- Carries one end of a centring bar along a guide rod, pushed by a lead screw's nut.
- Rod (datum): 10 mm, ground steel.
- Bar: 15 mm wide along the travel, 10 mm high, its underside 26 mm above the rod's axis. Its lower corners are chamfered 1.5 mm. A 2.9 mm tapping screw passes through it along the travel, 31 mm above the axis.
- Nut: axis 41 mm below the rod. Body 10.2 mm; flange 22 mm high with two M3 threads, 8 mm above and below the nut's axis.
- Room: 11 mm to each side of the rod's axis.
- Load: up to 25 N in normal travel, 70 N if one bar jams off centre at motor stall. 20 mm/s, unlubricated, with some damp and dust.
- The ends of its guide run against stop collars on the rod.
- 9,600 a year.

Bar and nut pull on opposite sides of the rod, 72 mm apart, so tilting is the main problem. The nut alone would jam the guide only if friction reached 40 / (2 x 41) = 0.49. With a 40 mm bore, acetal on ground steel stays near 0.2, and it runs dry.

At 9,600 a year a mould pays. Everything is pulled along the bore: a 3 mm plate, 16 x 90 mm, with the rod's boss on both sides, 1° draft and no slides. Ribs of 2 mm carry the stall load from nut to rod without thick sections that would sink. The ribs behind stop 2 mm short of the nut's flange. The root radii are 1.5 mm, half the plate, and the bar's chamfer clears them.

The bar sits on a ledge against the plate, and its screw bites into a boss behind. The rod's bore is drilled to 10.1 mm after moulding, because draft would spoil the guide.

CAD program (CadQuery, mm):

```python
"""Carriage. Runs along Z on its rod; the bar lies on the ledge, against the plate."""

from math import radians, sqrt, tan
import cadquery as cq

DRAFT = 1
BAR_W = 15
BAR_H = 10
ROD_TO_BAR, ROD_TO_SCREW = 26, 41
CARRIAGE_L, CARRIAGE_W, CARRIAGE_T, CARRIAGE_IN, CARRIAGE_OUT, CARRIAGE_BORE = 90, 16, 3, -20, 20, 10.1
CARRIAGE_BACK = -BAR_W / 2 - CARRIAGE_T
BOSS_R, SCREW_BOSS_R = 7.7, 3.4
RIB_T, RIB_H, BACK_RIB_L, POCKET_L = 2, 9, 28, 34  # ribs carry the stepper's stall from the nut to the rod
ROOT_R, RIB_CORNER_R, RIB_END_R, POCKET_R, POCKET_FLOOR_R = CARRIAGE_T / 2, 1.8, 0.8, 1, 0.8
BOSS_NECK_R, NUT_BOSS_OUT = BOSS_R - RIB_H * tan(radians(DRAFT)), RIB_H - BAR_W / 2
NUT_D = 10.2
NUT_HOLES = 16
TAPPING_PILOT = 2.3

NUT_SCREWS = [(0, -ROD_TO_SCREW + y) for y in (-NUT_HOLES / 2, NUT_HOLES / 2)]
BAR_SCREW_Y = ROD_TO_BAR + BAR_H / 2
CARRIAGE_CORES = [  # place, small end, from, to
    ((0, 0), CARRIAGE_BORE - 1, CARRIAGE_IN, CARRIAGE_OUT), ((0, BAR_SCREW_Y), TAPPING_PILOT - 0.1, CARRIAGE_IN + 1, -BAR_W / 2),
    ((0, -ROD_TO_SCREW), NUT_D + 0.05, CARRIAGE_BACK, NUT_BOSS_OUT), *[(place, 3.2, CARRIAGE_BACK, NUT_BOSS_OUT) for place in NUT_SCREWS],
]


def drafted(z0, z1, radius, x, y):
    """A round boss that tapers from z0 to z1."""
    height = abs(z1 - z0)
    return cq.Solid.makeCone(
        radius, radius - height * tan(radians(DRAFT)), height, cq.Vector(x, y, z0), cq.Vector(0, 0, z1 - z0)
    )


def leg(hypotenuse, other):
    return sqrt(hypotenuse**2 - other**2)


def carriage_front():
    """The bosses of rod and nut with the web between them, and the ledge on its rib."""
    rib, under = RIB_T / 2, ROD_TO_BAR - CARRIAGE_T
    on_boss = BOSS_R / (BOSS_R + RIB_CORNER_R)
    on_screw = SCREW_BOSS_R / (SCREW_BOSS_R + RIB_CORNER_R)

    # the corner between rib and rod boss
    rib_y = leg(BOSS_R + RIB_CORNER_R, rib + RIB_CORNER_R)
    rod_x, rod_y = (rib + RIB_CORNER_R) * on_boss, rib_y * on_boss

    # the corner between the bosses of nut and screw
    apart = NUT_HOLES / 2
    below = ((BOSS_R + RIB_CORNER_R) ** 2 - (SCREW_BOSS_R + RIB_CORNER_R) ** 2 + apart**2) / (2 * apart)
    beside = leg(BOSS_R + RIB_CORNER_R, below)
    nut_x, nut_y = beside * on_boss, -ROD_TO_SCREW - below * on_boss
    screw_x, screw_y = beside * on_screw, NUT_SCREWS[0][1] + (apart - below) * on_screw

    return (
        cq.Workplane("XY")
        .moveTo(-BOSS_R + RIB_END_R, ROD_TO_BAR)
        .lineTo(BOSS_R - RIB_END_R, ROD_TO_BAR)
        .tangentArcPoint((BOSS_R, ROD_TO_BAR - RIB_END_R), relative=False)
        .lineTo(BOSS_R, under + RIB_END_R)
        .tangentArcPoint((BOSS_R - RIB_END_R, under), relative=False)
        .lineTo(rib + RIB_CORNER_R, under)
        .tangentArcPoint((rib, under - RIB_CORNER_R), relative=False)
        .lineTo(rib, rib_y)
        .tangentArcPoint((rod_x, rod_y), relative=False)
        .tangentArcPoint((BOSS_R, 0), relative=False)
        .lineTo(BOSS_R, -ROD_TO_SCREW)
        .tangentArcPoint((nut_x, nut_y), relative=False)
        .tangentArcPoint((screw_x, screw_y), relative=False)
        .tangentArcPoint((-screw_x, screw_y), relative=False)
        .tangentArcPoint((-nut_x, nut_y), relative=False)
        .tangentArcPoint((-BOSS_R, -ROD_TO_SCREW), relative=False)
        .lineTo(-BOSS_R, 0)
        .tangentArcPoint((-rod_x, rod_y), relative=False)
        .tangentArcPoint((-rib, rib_y), relative=False)
        .lineTo(-rib, under - RIB_CORNER_R)
        .tangentArcPoint((-rib - RIB_CORNER_R, under), relative=False)
        .lineTo(-BOSS_R + RIB_END_R, under)
        .tangentArcPoint((-BOSS_R, under + RIB_END_R), relative=False)
        .lineTo(-BOSS_R, ROD_TO_BAR - RIB_END_R)
        .tangentArcPoint((-BOSS_R + RIB_END_R, ROD_TO_BAR), relative=False)
        .close()
        .extrude(RIB_H, taper=DRAFT)
    )


def carriage_pockets():
    """They leave three ribs of the web."""
    inner, outer = RIB_T / 2, RIB_T / 2 + BOSS_R - 1.5 * RIB_T
    on_neck = BOSS_NECK_R / (BOSS_NECK_R + POCKET_R)
    on_screw = SCREW_BOSS_R / (SCREW_BOSS_R + POCKET_R)
    screw_y = NUT_SCREWS[1][1]

    # centres of the corners' arcs
    inner_x, outer_x = inner + POCKET_R, outer - POCKET_R
    inner_top = -leg(BOSS_NECK_R + POCKET_R, inner_x)
    outer_top = -leg(BOSS_NECK_R + POCKET_R, outer_x)
    inner_end = screw_y + leg(SCREW_BOSS_R + POCKET_R, inner_x)
    end_y = -POCKET_L + POCKET_R
    end_x = leg(SCREW_BOSS_R + POCKET_R, end_y - screw_y)

    return (
        cq.Workplane("XY")
        .moveTo(inner, inner_end)
        .lineTo(inner, inner_top)
        .tangentArcPoint((inner_x * on_neck, inner_top * on_neck), relative=False)
        .tangentArcPoint((outer_x * on_neck, outer_top * on_neck), relative=False)
        .tangentArcPoint((outer, outer_top), relative=False)
        .lineTo(outer, end_y)
        .tangentArcPoint((outer_x, -POCKET_L), relative=False)
        .lineTo(end_x, -POCKET_L)
        .tangentArcPoint((end_x * on_screw, screw_y + (end_y - screw_y) * on_screw), relative=False)
        .tangentArcPoint((inner_x * on_screw, screw_y + (inner_end - screw_y) * on_screw), relative=False)
        .tangentArcPoint((inner, inner_end), relative=False)
        .close()
        .extrude(RIB_H, taper=DRAFT)
        .faces(">Z")
        .edges()
        .fillet(POCKET_FLOOR_R)
        .mirror("YZ", union=True)
    )


def carriage_back():
    """The rod's boss and two ribs, which end short of the nut's flange."""
    inner, end = BOSS_R - RIB_T, -BACK_RIB_L
    on_boss = BOSS_R / (BOSS_R + RIB_CORNER_R)
    rib_y = -leg(BOSS_R + RIB_CORNER_R, inner - RIB_CORNER_R)
    rod_x, rod_y = (inner - RIB_CORNER_R) * on_boss, rib_y * on_boss
    return (
        cq.Workplane("XY")
        .moveTo(BOSS_R, end + RIB_END_R)
        .lineTo(BOSS_R, 0)
        .tangentArcPoint((-BOSS_R, 0), relative=False)
        .lineTo(-BOSS_R, end + RIB_END_R)
        .tangentArcPoint((-BOSS_R + RIB_END_R, end), relative=False)
        .lineTo(-inner - RIB_END_R, end)
        .tangentArcPoint((-inner, end + RIB_END_R), relative=False)
        .lineTo(-inner, rib_y)
        .tangentArcPoint((-rod_x, rod_y), relative=False)
        .tangentArcPoint((rod_x, rod_y), relative=False)
        .tangentArcPoint((inner, rib_y), relative=False)
        .lineTo(inner, end + RIB_END_R)
        .tangentArcPoint((inner + RIB_END_R, end), relative=False)
        .lineTo(BOSS_R - RIB_END_R, end)
        .tangentArcPoint((BOSS_R, end + RIB_END_R), relative=False)
        .close()
        .extrude(CARRIAGE_BACK - CARRIAGE_IN, taper=DRAFT)
    )


def carriage_envelope(length):
    """The plate's outline, drafted away from the parting at its front."""
    plan = (
        cq.Sketch()
        .push([(0, ROD_TO_BAR + BAR_H - CARRIAGE_L / 2)])
        .rect(CARRIAGE_W, CARRIAGE_L)
        .reset()
        .vertices()
        .fillet(3)
        .reset()
    )
    return cq.Workplane("XY").placeSketch(plan).extrude(length, taper=DRAFT).mirror("XY", union=True)


cored = True
drilled = True

front = -BAR_W / 2
carriage = (
    cq.Workplane("XY", origin=(0, 0, CARRIAGE_BACK))
    .box(2 * CARRIAGE_W, 2 * CARRIAGE_L, CARRIAGE_T, centered=(True, True, False))
    .union(carriage_front().translate((0, 0, front)))
    .union(carriage_back().rotate((0, 0, 0), (0, 1, 0), 180).translate((0, 0, CARRIAGE_BACK)))
    .union(drafted(CARRIAGE_BACK, CARRIAGE_IN + 1, SCREW_BOSS_R, 0, BAR_SCREW_Y))
)

plate_faces = sorted(carriage.faces().vals(), key=lambda face: face.Area())[-2:]
roots = [edge for face in plate_faces for wire in face.innerWires() for edge in wire.Edges()]
carriage = (
    carriage.newObject(roots)
    .fillet(ROOT_R)
    .cut(carriage_pockets().rotate((0, 0, 0), (0, 1, 0), 180).translate((0, 0, NUT_BOSS_OUT)))
    .union(drafted(NUT_BOSS_OUT, CARRIAGE_OUT, BOSS_NECK_R, 0, 0))
    .intersect(carriage_envelope(CARRIAGE_OUT - CARRIAGE_IN).translate((0, 0, front)))
)

for (x, y), d, back, end in CARRIAGE_CORES if cored else ():
    carriage = carriage.cut(
        cq.Solid.makeCone(d / 2 + (end - back) * tan(radians(0.6)), d / 2, end - back, cq.Vector(x, y, back))
    )

if drilled:
    carriage = (
        carriage.copyWorkplane(cq.Workplane("XY", origin=(0, 0, CARRIAGE_OUT)))
        .pushPoints([(0, 0)])
        .cskHole(CARRIAGE_BORE, 11, 90)
    )

result = carriage
```
